- The two-armed lever on a servo's output; it pulls links on either side without play and must come off for service.
- Datum: the hub's underside on the shaft axis, z up, x along the arms.
- Shaft: 15-tooth H15T spline, 7.54 mm across, ending at z 3.9, with an M4 thread in its end for a button-head screw (head 7.6 x 2.2).
- Below, the case has a boss 16.8 mm across, its top at z -0.2; the rest of the case is at z -1.2.
- Links: M3 at x = ±15, ±20, ±25 and ±30.
- Nothing may stand above z 10.
- Torque 7.3 N m at the worst stall: 242 N across the arm at 30 mm, or 484 N at 15 mm.
- Outdoors, with mud; 1,500 a year.

A spline with clearance rattles, so the hub is slit and clamped. The 1 mm slit runs along both arms to x ±10 and ends in 3.2 mm holes that spread the stress. Two M2.5 screws cross it at x ±6.5, one from each side. The centre screw pulls the horn onto the shaft's end, which keeps it 0.2 mm off the boss.

The weakest section is a half-arm beside a clamp screw's hole. There 242 N x 23.5 mm, shared by halves 6.5 mm apart, puts 875 N on 9 mm², about 97 MPa before local bending. 7075-T6 bears this easily, and is milled and anodised.

The socket is blind, so a broach needs somewhere to drop its chips: a groove 8.6 mm across and 0.8 mm high at its floor. 

The arms are 4.8 mm thick and start at z 1.8, clear of the case. They taper from 16 mm wide to tips of R4.3, as the bending does.

The model, in CadQuery:

```python
"""Horn."""

import cadquery as cq
from math import acos, cos, radians, sin, tan

M2_5_D, M2_5_CLEAR = 2.5, 2.7
M3_D = 3
M4_CLEAR = 4.3
BREAK = 0.2  # chamfer of the top edges of arms, hub and recess
HORN_H = 7.7
HUB_D, ARM_UP, ARM_T, ARM_R, TIP_R = 13.5, 1.8, 4.8, 8, 4.3
HOLE_PITCH, HORN_HOLES, SLIT_X, SLIT_END_D, SLIT_W = 5, 4, 10, 3.2, 1
LINK_HOLES = [(i * (SLIT_X + k * HOLE_PITCH), 0) for i in (-1, 1) for k in range(1, HORN_HOLES + 1)]
REACH = SLIT_X + HORN_HOLES * HOLE_PITCH
RECESS_D, RECESS_FLOOR = 8.6, 4.9
CLAMP_X = 6.5
CLAMP_UP = 3.7
CLAMP_SEAT = 4.8
CLAMP_NOTCH_W, CLAMP_NOTCH_H, CLAMP_NOTCH_R = 6.4, 6, 1.1
SOCKET_H = 3.9
SOCKET_MOUTH_D = 7.7
CHIP_ROOM_D, CHIP_ROOM_H = 8.6, 0.8  # groove at the socket's floor, in which the broach runs out
SPLINE_TEETH = 15
SPLINE_D = 7.6
SPLINE_ROOT = 6.6
SPLINE_R = 0.52
SPLINE_FLANK = 30


def polar(r, angle):
    return r * cos(angle), r * sin(angle)


def spline(height):
    """The spline: round-bottomed vee flutes in a circle."""
    r, flank, centre = SPLINE_R, radians(SPLINE_FLANK), SPLINE_ROOT / 2 + SPLINE_R
    x, y = centre - r * sin(flank), r * cos(flank)
    flute = (
        cq.Workplane("XY")
        .moveTo(x, -y)
        .threePointArc((centre - r, 0), (x, y))
        .lineTo(x + r, y + r * tan(flank))
        .lineTo(x + r, -y - r * tan(flank))
        .close()
        .extrude(height)
    )
    body = cq.Workplane("XY").circle(SPLINE_D / 2).extrude(height)
    for i in range(SPLINE_TEETH):
        body = body.cut(flute.rotate((0, 0, 0), (0, 0, 1), i * 360 / SPLINE_TEETH))
    return body


def arms():
    lean = acos((ARM_R - TIP_R) / REACH)
    (x0, y0), (x1, y1) = polar(ARM_R, lean), polar(TIP_R, lean)
    return (
        cq.Workplane("XY", origin=(0, 0, ARM_UP))
        .moveTo(-x0, y0)
        .threePointArc((0, ARM_R), (x0, y0))
        .lineTo(REACH + x1, y1)
        .threePointArc((REACH + TIP_R, 0), (REACH + x1, -y1))
        .lineTo(x0, -y0)
        .threePointArc((0, -ARM_R), (-x0, -y0))
        .lineTo(-REACH - x1, -y1)
        .threePointArc((-REACH - TIP_R, 0), (-REACH - x1, y1))
        .close()
        .extrude(ARM_T)
        .faces(">Z")
        .edges()
        .chamfer(BREAK)
    )


def clamp_notches():
    """Seats of the two clamp screws' heads, one on each side."""
    return (
        cq.Workplane("XY")
        .pushPoints([(i * CLAMP_X, i * (CLAMP_SEAT + ARM_R / 2)) for i in (-1, 1)])
        .rect(CLAMP_NOTCH_W, ARM_R)
        .extrude(CLAMP_NOTCH_H)
        .edges("|Z")
        .fillet(CLAMP_NOTCH_R)
    )


CLAMP_SEATS = [
    cq.Plane(origin=(i * CLAMP_X, i * CLAMP_SEAT, CLAMP_UP), xDir=(1, 0, 0), normal=(0, i, 0)) for i in (-1, 1)
]

horn = (
    arms()
    .union(cq.Workplane("XY").circle(HUB_D / 2).extrude(HORN_H))
    .faces(">Z")
    .workplane()
    .cboreHole(M4_CLEAR, RECESS_D, HORN_H - RECESS_FLOOR)
    .faces(">Z")
    .edges()
    .chamfer(BREAK)
)
horn = (
    horn.cut(spline(SOCKET_H))
    .cut(cq.Workplane(obj=cq.Solid.makeCone(SOCKET_MOUTH_D / 2, 0, SOCKET_MOUTH_D / 2)))
    .cut(cq.Workplane("XY", origin=(0, 0, SOCKET_H)).circle(CHIP_ROOM_D / 2).extrude(-CHIP_ROOM_H))
    .cut(cq.Workplane("XY").pushPoints(LINK_HOLES).circle(M3_D / 2).extrude(HORN_H))
    .cut(cq.Workplane("XY").rarray(2 * SLIT_X, 1, 2, 1).circle(SLIT_END_D / 2).extrude(HORN_H))
    .cut(cq.Workplane("XY").rect(2 * SLIT_X, SLIT_W).extrude(HORN_H))
    .cut(clamp_notches())
)
for seat in CLAMP_SEATS:
    horn = horn.cut(cq.Workplane(seat).circle(M2_5_CLEAR / 2).extrude(-CLAMP_SEAT))
    horn = horn.cut(cq.Workplane(seat).circle(M2_5_D / 2).extrude(-(CLAMP_SEAT + ARM_R)))

result = horn
```
